- This is the layer between a wearer's palm and the hard shell of a hand prosthesis. It touches skin all day and is washed with soap.
- The hand, from a scan: 90 mm wide and 23 mm thick at the knuckle end, 56 mm wide and 51 mm thick at the cuff, about 116 mm long. The cuff end is narrower than the palm, which must still get in.
- The shell's inner face lies 1.5 mm off the skin, and 3.7 mm off it at two fasteners.
- Fasteners, from the index knuckle: about 37 mm toward the elbow and 5 mm toward the little finger on the back, and about 93 mm and 52 mm on the palm side. Each clamps a 21 mm disc that must be held in this part. Their 9.5 mm screw heads face the hand and mustn't touch it. Once they are tightened, skin-safe silicone is cast over them, flush with this part.
- The thumb passes through the side.
- A 16 mm hook strap and its loop patch are sewn to this part at the cuff, on the little finger's side, and close it round the wrist.
- Load: 667 N of pull, shared by the two discs.
- 375 a year, each different.

Skin contact, washing and a palm that must squeeze past a narrower cuff all ask for silicone. It is moulded round a last of the wearer's hand and stripped off it.

The wall is 1.4 mm, which leaves 0.1 mm to the shell. A 2 mm slit at the cuff, under the strap, opens to let the hand in and is then held shut by it, and a large opening frees the thumb.

At the two fasteners the outside swells by 2.2 mm while the inside keeps the hand's shape. The 3.6 mm there encloses the perforated disc, which is cured in so that silicone fills its holes, and leaves a 9.8 mm pocket for the sunk screw head and the 1.2 mm of silicone cast over it. The swelling fades out over 19 mm, without a step. The silicone round the discs is estimated to see 1.6 MPa, still to be tested.

The model, in CadQuery:

```python
"""Liner. X points toward the elbow, Y toward the little finger and Z toward the back of the hand; the index knuckle stands at (-1, -35, 92.5)."""

import math
import cadquery as cq

KNUCKLES = [(-1, -35, 92.5), (-5, -11.5, 94.5), (-3.5, 12, 91), (4, 35.5, 86.5)]  # index to little finger
SOCKET = [(-0.6, 93, 7, 13.3, -48, 48.5, 9, 1, 0), (12, 94.5, 7, 14.6, -48.5, 48.5, 11, 1, 0), (26, 98.5, 11, 18.5, -47.5, 48, 15, 0.7, 0.01),
          (41, 102, 16, 25, -46.5, 48, 21, 0.35, 0.12), (56, 104.5, 20, 30, -46, 47.5, 26, 0.1, 0.25), (71, 111.5, 26, 30.5, -43, 43.5, 28, 0, 0.28),
          (84, 124.5, 33, 29.5, -40, 36.5, 25, 0, 0.28), (92, 137.5, 35, 28.5, -37.5, 31.5, 24, 0, 0.2), (99, 146, 36, 29, -34.5, 29, 24, 0, 0.1)]
SHELL_T = 2
LINER_T = 1.4
BOND = 0.1
RING_COUNT, LINER_NOSE, SHELL_RINGS = 33, 4, 29  # sections along the socket; where the liner begins and where the shell's blank ends
KNUCKLE_FLAT = 4.5
WINDOW_APEX, WINDOW_WAY = (55, 12, 112), (0.12, -0.93, -0.35)  # the thumb openings are cut from this point
LINER_OPENING = [(24, -42, 88), (27, -45, 97), (33, -45, 106), (40, -43, 117), (50, -42, 125), (61, -39, 130), (72, -38, 132), (82, -37, 129), (90, -32, 122), (95, -24, 112),
                 (93, -16, 102), (85, -13, 93), (73, -11, 85), (58, -11, 80), (44, -14, 80), (33, -21, 82), (26, -33, 83)]
LINER_SCREWS = [(36, -30, 131), (92, 17, 88)]
BINDER_HEAD = 9.5
BINDER_D = 5
BINDER_LENGTH = 3
BINDER_SEAT = 0.3
BINDER_POCKET = BINDER_HEAD + 0.3
ANCHOR_D, ANCHOR_HUB, ANCHOR_DEPTHS, ANCHOR_HOLES = 21, 12, (0.7, 1.7), (8, 8, 2.4)  # the discs in the liner: flange, hub, the flange's depth, and its holes' count, circle and size
SWELL, SWELL_TOP, SWELL_FADE = 2.2, ANCHOR_HUB / 2, 19  # liner and shell swell outward over each anchor, so that the hand's side stays smooth: height, radius of the top, width of the flank
CUFF_RING = 28
SLIT_W = 2
SLIT_LENGTH = 24


def polar(r, angle, about=(0, 0)):
    return about[0] + r * math.cos(math.radians(angle)), about[1] + r * math.sin(math.radians(angle))


def spaced(rows, steps, count):
    """Rows at even steps, on curves that pass through the given ones and never overshoot them."""
    rates = [[(v - u) / h for u, v in zip(a, b)] for a, b, h in zip(rows, rows[1:], steps)]
    slopes = [rates[0], *([2 * p * q / (p + q) if p * q > 0 else 0 for p, q in zip(a, b)] for a, b in zip(rates, rates[1:])), rates[-1]]
    run, out = [sum(steps[:k]) for k in range(len(steps) + 1)], []
    for i in range(count):
        s = run[-1] * i / (count - 1)
        k = min(sum(r <= s for r in run), len(steps)) - 1
        t, h = (s - run[k]) / steps[k], steps[k]
        out.append([(1 + 2 * t) * (1 - t) ** 2 * a + t * (1 - t) ** 2 * h * p + t * t * (3 - 2 * t) * b + t * t * (t - 1) * h * q
                    for a, b, p, q in zip(rows[k], rows[k + 1], slopes[k], slopes[k + 1])])
    return out


def arch(y):
    """How far the row of knuckles stands from the index knuckle at this place across the hand."""
    shift = cq.Vector(0, 0, 0)
    for a, b in zip(KNUCKLES, KNUCKLES[1:]):
        t = min(max((y - a[1] - KNUCKLE_FLAT) / (b[1] - a[1] - 2 * KNUCKLE_FLAT), 0), 1)
        shift = shift + cq.Vector(b[0] - a[0], 0, b[2] - a[2]) * (t * t * (3 - 2 * t))
    return shift


def socket_rows():
    return spaced(SOCKET, [math.dist(a[:2], b[:2]) for a, b in zip(SOCKET, SOCKET[1:])], RING_COUNT)


def inset(row, depth, ahead=0):
    """A row taken in by depth all round, and moved toward the knuckles."""
    x, z, tilt, half, y0, y1, edge, *rest = row
    return [*polar(-ahead, tilt, (x, z)), tilt, half - depth, y0 + depth, y1 - depth, edge - depth, *rest]


def nose(row, angles=(7, 24, 41, 57, 74)):
    """Rows that round the socket off in front of this one."""
    x, z, tilt, half, y0, y1, edge, *rest = row
    return [[*polar(-half * math.cos(a), tilt, (x, z)), tilt, half * math.sin(a), y0 + edge * (1 - math.sin(a)), y1 - edge * (1 - math.sin(a)), edge * math.sin(a), *rest]
            for a in map(math.radians, angles)]


def spot(row, y, height):
    x, z, tilt, *_, share, droop = row
    across = polar(height - droop * y, tilt + 90, (x, z))
    return cq.Vector(across[0], y, across[1]) + arch(y) * share


def swollen(point, swells):
    """A point of the socket's wall, lifted by the swells that stand on these planes."""
    for swell in swells:
        fade = min(max(((point - swell.origin).Length - SWELL_TOP) / SWELL_FADE, 0), 1)
        point = point + swell.zDir * (SWELL * math.cos(fade * math.pi / 2) ** 2)
    return point


def curve(points, ways, swells):
    """A spline through these points of the wall, with the given slopes at its ends."""
    slopes = [(swollen(p + way * 0.01, swells) - swollen(p, swells)) * 100 for p, way in zip((points[0], points[-1]), ways)]
    return cq.Edge.makeSpline([swollen(p, swells) for p in points], tangents=slopes, parameters=list(range(len(points))), scale=False)


def slant(row):
    """The section's direction across the hand."""
    return spot(row, row[4], 0) - spot(row, row[4] - 1, 0)


def broad_side(row, side, way, swells):
    """The back (side 1) or palm (side -1) of a section, drawn toward the little finger (way 1) or the thumb (way -1)."""
    half, y0, y1, edge = row[3:7]
    step = (y1 - y0 - 2 * edge) / 20
    points = [spot(row, y0 + edge + step * k, side * half) for k in range(21)]
    return curve(points[::way], [slant(row) * (way * step)] * 2, swells)


def ring(row, swells):
    """The socket's section: back, little-finger edge, palm and thumb edge."""
    half, y0, y1, edge = row[3:7]
    turn = [k * math.pi / 8 for k in range(9)]
    edges = []
    for side, end in ((1, y1 - edge), (-1, y0 + edge)):
        way = slant(row) * (side * edge * turn[1])
        edges.append(broad_side(row, side, side, swells))
        edges.append(curve([spot(row, end + side * edge * math.sin(t), side * half * math.cos(t)) for t in turn], [way, way * -1], swells))
    return edges


def socket_body(rows, swells=()):
    rings = [ring(row, swells) for row in rows]
    # the first section is not flat, so the loft leaves both ends open
    faces = cq.Solid.makeLoft([cq.Wire.assembleEdges(edges) for edges in rings]).Faces()
    for row, (back, little, _, thumb) in ((rows[0], rings[0]), (rows[-1], rings[-1])):
        faces.append(cq.Face.makeRuledSurface(back, broad_side(row, -1, 1, swells)))
        for e in (little, thumb):
            faces.append(cq.Face.makeFromWires(cq.Wire.assembleEdges([e, cq.Edge.makeLine(e.endPoint(), e.startPoint())])))
    return cq.Solid.makeSolid(cq.Shell.makeShell(faces)).fix()


def shell_body():
    """The shell's outside, without its swells."""
    rows = socket_rows()[:SHELL_RINGS]
    return socket_body(nose(rows[0]) + rows)


def liner_body(depth, past=0, swells=()):
    """The liner's outside, or what lies so much deeper; past runs it out beyond the cuff."""
    rows = [inset(row, SHELL_T + BOND + depth) for row in socket_rows()[LINER_NOSE:]]
    return socket_body(nose(rows[0]) + rows + [inset(rows[-1], 0, -4 * (k + 1)) for k in range(past)], swells)


def opening(points):
    """A cone from inside the socket through the edge of a thumb opening."""
    apex, way = cq.Vector(WINDOW_APEX), cq.Vector(WINDOW_WAY).normalized()
    rays = [(cq.Vector(p) - apex) * (1 / (cq.Vector(p) - apex).dot(way)) for p in points]
    return cq.Solid.makeLoft([cq.Wire.assembleEdges([cq.Edge.makeSpline([apex + ray * far for ray in rays], periodic=True)]) for far in (1, 80)], True)


def on_shell(shell, point):
    """The plane that touches the shell next to this point."""
    def gap(face, p):
        return face.distance(cq.Vertex.makeVertex(*p.toTuple()))

    point = cq.Vector(point)
    face = min(shell.Faces(), key=lambda f: gap(f, point))
    normal, away = face.normalAt(point), gap(face, point)
    foot = min((point + normal * away, point - normal * away), key=lambda p: gap(face, p))
    return cq.Plane(foot, normal=normal)


def cuff_plane():
    """Z points out of the cuff on the little finger's side, X toward the elbow."""
    row = socket_rows()[CUFF_RING]
    return cq.Plane(spot(row, 0, 0), xDir=(polar(1, row[2])[0], 0, polar(1, row[2])[1]), normal=(0, 1, 0))


def binder_room(seat):
    """The room for a binding post and for its screw's head."""
    post = cq.Workplane(seat).workplane(offset=-BINDER_LENGTH).circle(BINDER_D / 2 + 0.2).extrude(BINDER_LENGTH / 2, both=True)
    head = cq.Workplane(seat).workplane(offset=-BINDER_LENGTH).circle(BINDER_POCKET / 2).extrude(-5)
    return post.union(head)


shell = shell_body()
swell_planes = [on_shell(shell, point) for point in LINER_SCREWS]
binder_seats = [cq.Plane(plane.origin + plane.zDir * (SWELL - BINDER_SEAT), plane.xDir, plane.zDir) for plane in swell_planes]
outside = liner_body(0, swells=swell_planes)
flange_top, flange_bottom = [liner_body(depth, swells=swell_planes) for depth in ANCHOR_DEPTHS]


def liner_anchor(seat):
    # A perforated disc that is cured into the liner. Its binding post clamps its hub to the shell, so that the pull on the fingers is spread into the silicone
    count, circle, hole = ANCHOR_HOLES
    hub = cq.Workplane(seat).circle(ANCHOR_HUB / 2).extrude(-8).intersect(outside)
    return (
        cq.Workplane(seat)
        .circle(ANCHOR_D / 2)
        .polarArray(circle, 0, 360, count)
        .circle(hole / 2)
        .extrude(-12)
        .intersect(flange_top)
        .union(hub)
        .cut(flange_bottom)
        .cut(binder_room(seat))
    )


def liner_blank():
    """The liner's outside with its openings, before the room for the hand is taken out."""
    # the slit that lets the hand in
    slit = cq.Workplane(cuff_plane()).center(SLIT_LENGTH / 2, 0).slot2D(2 * SLIT_LENGTH, SLIT_W).extrude(50)
    return cq.Workplane(obj=outside).cut(opening(LINER_OPENING)).cut(slit)


def hand_room(past):
    """The wearer's hand as it is, and the pockets in which the binding screws' heads are sunk."""
    room = cq.Workplane(obj=liner_body(LINER_T, past))
    for seat in binder_seats:
        room = room.union(binder_room(seat))
    return room


liner = liner_blank().cut(hand_room(1))
for seat in binder_seats:
    liner = liner.cut(liner_anchor(seat))

result = liner
```
